- Covers the machine bay at the foot of a refrigerator and lets room air in to the condenser. It comes off for cleaning.
- Datum: on the floor, under the middle of the cabinet's face; x forward.
- Behind it a sheet wall, front at x = 1.2, has an air opening of 240 x 230 mm. The grille must not throttle it. The same wall has M4 nuts at y = ±200, z = 362. Screw heads, 8 mm across, stand 3.4 mm out from it at y = ±320, z = 388 and at y = ±369, z = 125 and 355; the grille must pass them as it comes off.
- The base's underside is at z = 100. Two tabs, 20 mm wide and 1.5 mm thick, point down from it to z = 92 at x = 39, y = ±280. The bend at their root has an inner radius of 1.5 mm, on the rear side.
- Room: cabinet 762 mm wide; a hinge bolt's head begins at z = 407.6; the door's front is at x = 55.
- Floors are mopped, so splashes must run out again. Hands and feet touch it.
- 2,000 a year.

Free area comes first: the wall behind passes 240 x 230 = 55,200 mm², and the louvres should pass at least that.

- **Four louvres.** Each blade leaves a gap of 27 mm over about 548 mm, so four give some 59,000 mm². Three would give 44,000.
- **Blades folded inward at 45 degrees, rising to the rear.** Splashes run down them and out at the front, and no edge sticks out toward a foot.
- **Steel DC01, 0.91 mm, laser cut, folded and powder coated white.** The blades are bent from the panel itself, so there is nothing to attach. Cut edges are broken 0.2 mm by hand.
- **Hooked below, screwed above.** The grille is lifted so that the base's tabs enter two slots in its lower flange. A lip at the top then lies on the wall behind, and two screws hold it. They sit behind the top louvre, where a screwdriver reaches them. The slots are 3.5 mm wide and reach 1.6 mm behind the tabs, past the bend at their root. With only 0.4 mm there, as in front of the tabs, the flange would catch on that bend 0.5 mm before it is home.
- **Top edge at z = 398.** This leaves 9.6 mm under the hinge bolt; the grille drops to come off.

CAD program (CadQuery, mm):

```python
"""Grille."""

import math
import cadquery as cq

HALF = 381
TRIM = 0.91
PANEL = 1.21
PLATE = 1.52
CASTOR_H = 80
RAIL_H = 20
BASE = CASTOR_H + RAIL_H
FRONT = 50
GRILLE_TOP = 398
HOOK_X = FRONT - 10
HOOK_Y = 280
HOOK_W = 20
HOOK_ROOT = 1.2  # the slots' further reach to the rear, past the bend at the tabs' root
LOUVRE_Z, LOUVRE_PITCH, LOUVRE_H, LOUVRE_LOW, LOUVRE_TOP, LOUVRE_TILT = 125, 68, 39, 293, 272, 45
CLEAR = 4.8
SIDES = (-1, 1)
BEND = 1  # inner radius

GRILLE_SCREWS = [(s * 200, LOUVRE_Z + 3 * LOUVRE_PITCH + LOUVRE_H - 6) for s in SIDES]


def block(x0, x1, y0, y1, z0, z1):
    centre = ((x0 + x1) / 2, (y0 + y1) / 2, (z0 + z1) / 2)
    return cq.Workplane("XY").box(abs(x1 - x0), abs(y1 - y0), abs(z1 - z0)).translate(centre)


def mirrored(half):
    return half + [(-y, h) for y, h in half[::-1]]


edge, tilt, root = PANEL + 2.5, math.radians(LOUVRE_TILT), LOUVRE_TOP - 2

# louvre blade
reach = LOUVRE_H - 1
tip = (-reach * math.sin(tilt), reach * math.cos(tilt))
inner = (-TRIM, -TRIM * math.tan(tilt / 2))
blade = (
    cq.Workplane("XZ")
    .polyline([
        (0, -3),
        (0, 0),
        tip,
        (tip[0] - TRIM * math.cos(tilt), tip[1] - TRIM * math.sin(tilt)),
        inner,
        (-TRIM, -3),
    ])
    .close()
    .extrude(LOUVRE_LOW, both=True)
)
blade = blade.edges(cq.selectors.NearestToPointSelector((0, 0, 0))).fillet(BEND + TRIM)
blade = blade.edges(cq.selectors.NearestToPointSelector((inner[0], 0, inner[1]))).fillet(BEND)
half = [(root, -9), (root, 1), (LOUVRE_LOW - 1, 1), (LOUVRE_TOP - 1, LOUVRE_H)]  # slit at both lower corners to clear the die
blade = blade.intersect(
    cq.Workplane(cq.Plane((0, 0, 0), (0, 1, 0), (math.cos(tilt), 0, math.sin(tilt))))
    .polyline(mirrored(half))
    .close()
    .extrude(9, both=True)
)

# tray: the corners are relieved and lap shut
relief = BEND + TRIM + 0.5
low = BASE - TRIM
across = (
    block(edge, FRONT, -HALF, HALF, low + relief, GRILLE_TOP - relief)
    .edges("|Z and >X").fillet(BEND + TRIM)
    .cut(
        block(edge, FRONT - TRIM, -HALF + TRIM, HALF - TRIM, low + relief, GRILLE_TOP - relief)
        .edges("|Z and >X").fillet(BEND)
    )
)
along = (
    block(edge, FRONT, -HALF + relief, HALF - relief, low, GRILLE_TOP)
    .edges("|Y and >X").fillet(BEND + TRIM)
    .cut(
        block(edge, FRONT - TRIM, -HALF + relief, HALF - relief, low + TRIM, GRILLE_TOP - TRIM)
        .edges("|Y and >X").fillet(BEND)
    )
)
grille = across.union(along)
for s in SIDES:
    grille = grille.union(block(edge, FRONT - relief, s * (HALF - TRIM), s * HALF, low, GRILLE_TOP))
end = HALF - TRIM - 0.4
for z in (low, GRILLE_TOP - TRIM):
    grille = grille.union(block(edge, FRONT - relief, -end, end, z, z + TRIM))

# lip, screwed through the top louvre
lip = (
    block(PANEL, 10, -LOUVRE_LOW, LOUVRE_LOW, GRILLE_TOP - 44, GRILLE_TOP)
    .edges("|Y and <X and >Z").fillet(BEND + TRIM)
    .cut(
        block(PANEL + TRIM, 10, -LOUVRE_LOW, LOUVRE_LOW, GRILLE_TOP - 44, GRILLE_TOP - TRIM)
        .edges("|Y and <X and >Z").fillet(BEND)
    )
)
grille = grille.union(lip)

for s in SIDES:
    grille = grille.cut(block(0, 12, s * 307, s * 346, GRILLE_TOP - TRIM, GRILLE_TOP))
    grille = grille.cut(
        cq.Workplane("XY")
        .box(PLATE + 0.8 + HOOK_ROOT, HOOK_W + 2, 4)
        .translate((HOOK_X - (PLATE + HOOK_ROOT) / 2, s * HOOK_Y, BASE))
    )

for z in range(LOUVRE_Z, LOUVRE_Z + 4 * LOUVRE_PITCH, LOUVRE_PITCH):
    half = [(LOUVRE_LOW + 1, z - 1.3), (LOUVRE_TOP, z + LOUVRE_H)]
    slit = (
        cq.Workplane("YZ", origin=(FRONT - TRIM, 0, 0))
        .polyline(mirrored(half))
        .close()
        .extrude(TRIM)
    )
    grille = grille.cut(slit).union(blade.translate((FRONT, 0, z)))

grille = grille.cut(cq.Workplane("YZ").pushPoints(GRILLE_SCREWS).circle(CLEAR / 2).extrude(8))

result = grille
```
